A car's stabilizer link has a ball joint at each end. This part ties the two joint housings together and carries all the force between them.

- The housings are empty round cups of soft low-carbon steel, 32 mm outside with 3.5 mm walls. Their axes are 84 mm apart, square to this part's axis and a quarter turn apart round it.
- This part's axis passes through both ball centres and meets each cup's plain side wall.
- Load: 2.5 kN along the axis, push and pull, millions of times, with no yield at 1.5 times that.
- On one side of each cup, a rubber boot begins 6.5 mm from this part's axis. Stay clear of it.
- The joined body is plated afterwards and lives in road spray.
- 100,000 a year, with little hand work.

The force runs straight through both ball centres, so a plain round bar is enough. In 9 mm mild steel S235 it sees 2500 / 63.6 = 39 MPa, a sixth of yield. The margin is for the joints, which reverse millions of times.

Both the bar and the cups are soft steel, so I resistance butt weld them. A fixture sets the length and the quarter turn. The bar is cropped from wire, pointed in the header and left 1.7 mm long at each end for the upset.

The drawn shape is the welded one. Each end flares from 9 to 11.5 mm over 3.5 mm of length, which lowers the stress at the weld to 24 MPa and avoids a sharp step beside it. The flare reaches 5.75 mm from the axis and clears the boot by 0.75 mm. The ends are hollowed to the cups' 32 mm walls, one across the other.

CAD program (CadQuery, mm):

```python
"""Rod."""

import cadquery as cq

CENTRES = 84
TWIST = 90  # between the housings, round the rod
ROD_D = 9
FLARE_D = 11.5
FLARE_LAND = 0.6
FLARE_L = 3.5
CUP_D = 32
FLARE_FOOT = CENTRES / 2 - CUP_D / 2 - FLARE_LAND

rod = (
    cq.Workplane("XY")
    .lineTo(0, ROD_D / 2)
    .lineTo(FLARE_FOOT - FLARE_L, ROD_D / 2)
    .tangentArcPoint((FLARE_FOOT, FLARE_D / 2), relative=False)
    .lineTo(CENTRES / 2, FLARE_D / 2)
    .lineTo(CENTRES / 2, 0)
    .close()
    .revolve(360, (0, 0, 0), (1, 0, 0))
    .mirror("YZ", union=True)
)

# each end sits on its housing's wall
cup = cq.Workplane("XY").circle(CUP_D / 2).extrude(CUP_D / 2, both=True)
rod = rod.cut(cup.translate((-CENTRES / 2, 0, 0)))
rod = rod.cut(cup.rotate((0, 0, 0), (1, 0, 0), -TWIST).translate((CENTRES / 2, 0, 0)))

result = rod
```
